A planetary stage in a motor unit worn on the back is packed with 4 g of soft grease (NLGI 2). The side toward the motor is open, and grease thrown out there would reach magnets and sensors. We need a cover for that side.

- It turns with the planet carrier. Three pins on a 16.2 mm radius offer flat heads with M2 threads to hold it.
- Round it lies the lip of the ring gear's hub, 59.6 mm in bore and 3 mm deep, turning at its own speed. The two must not touch.
- The carrier with its cover is slid over the sun gear in assembly. The sun measures 11.9 mm over its teeth, which then begin right behind the cover.
- There is no pressure, and it carries no load but its own.
- It should weigh next to nothing.

Quantity: 200 a year.

Grease that is under no pressure does not need a rubbing seal, which would cost motor torque. A disc with narrow gaps holds it back.

The disc is laser cut from 0.8 mm 5052 sheet. It is flat, carries no load, and weighs under 6 g.

Its outside is 58.8 mm, which leaves 0.4 mm to the hub's lip all round. Cover and lip turn at different speeds, so the gap has to allow for runout of both.

The centre hole is 12.4 mm. It has to pass over the sun's teeth in assembly, and clears them by 0.25 mm. The teeth then stand directly behind the hole and close most of it.

Three holes of 2.1 mm take the M2 screws in the pin heads. They have only 0.05 mm of play a side, because the screws also centre the disc within its gap.

The model, in OpenSCAD:

```openscad
// Gear shield. It turns with the carrier within the lip of the ring hub, which is filled with 4 g of lithium grease, NLGI 2.

$fn = 192;

module_size = 0.6;
sun_teeth = 18;
planet_teeth = 36;
orbit_r = module_size * (sun_teeth + planet_teeth) / 2;
planets = [0, 120, 240];
ring_r = 29.7;
shield_t = 0.8;
sun_tip = module_size * (sun_teeth / 2 + 1) - 0.05;

module shield_sketch() {
    difference() {
        circle(ring_r - 0.3);
        circle(sun_tip + 0.25);
        for (a = planets)
            rotate(a) translate([orbit_r, 0]) circle(1.05);
    }
}

linear_extrude(shield_t) shield_sketch();
```
